- What it does: it carries a mitre gear at one end and a belt pulley at the other, through the side of a robot's wrist.
- Datum: the point where the axes of the two mitre gears meet; distances run outward along the shaft.
- Mitre gear: 8 mm bore from 9.5 to 21 mm, with a Ø20 hub from 14 mm.
- Ball bearings, 8 × 19 × 6, at 21 to 27 and 43 to 49 mm.
- A lip seal for an 8 mm shaft, at 28 to 32 mm.
- Pulley: 8 mm bore from 49 to 63.5 mm, with a Ø16 hub over the last 5.5 mm.
- Torque: up to 1.8 N·m, reversing, at up to 6,000 rpm. Neither gear nor pulley may slip, or the joint loses its position.
- Three in each robot, 900 a year.

Every neighbour has an 8 mm bore, so a plain rod without steps is enough. Hardened, ground shaft steel gives the bearings their seat and the seal a hard track, which runs at 2.5 m/s.

The rod is 54 mm long, from the gear's toe to the pulley's outer end, with 0.4 mm chamfers. Torsion is 16 × 1,800 / (π × 8³) = 18 MPa, so the cross holes do it no harm.

Set screws could slip under reversing load. I drill two 2.5 mm holes right across instead, for heavy-duty spring pins through the hubs. Each pin bears about 17 N·m, against 1.8. One hole lies at 17 mm, near the middle of the gear's hub. The other is at 60.75 mm, in the middle of the pulley's.

The part in CadQuery (millimetres):

```python
"""Cross shaft."""

import cadquery as cq

TRACK_W = 8
PULLEY_BOSS = 1
PIN_HUB = (16, 5.5)
CROSS_LEVEL, PULLEY_PIN = PULLEY_BOSS + TRACK_W / 2, (TRACK_W + PIN_HUB[1]) / 2
CROSS_PULLEY_L = PULLEY_BOSS + TRACK_W + PIN_HUB[1]
PIN_D = 2.5
MITRE_PIN = 17
MITRE_TOE = 9.5
ROD_D = 8
SLEEVE_END = 49
CROSS_SHAFT = (MITRE_TOE, SLEEVE_END + CROSS_PULLEY_L)


def pin_holes(d, *heights):
    """Holes for spring pins across a shaft or hub of this diameter."""
    return (
        cq.Workplane("YZ")
        .pushPoints([(0, z) for z in heights])
        .circle(PIN_D / 2)
        .extrude(d, both=True)
    )


def rod(start, end):
    return (
        cq.Workplane("XY", origin=(0, 0, start))
        .circle(ROD_D / 2)
        .extrude(end - start)
        .faces("<Z or >Z")
        .edges()
        .chamfer(0.4)
    )


result = rod(*CROSS_SHAFT).cut(pin_holes(ROD_D, MITRE_PIN, SLEEVE_END + CROSS_LEVEL + PULLEY_PIN))
```
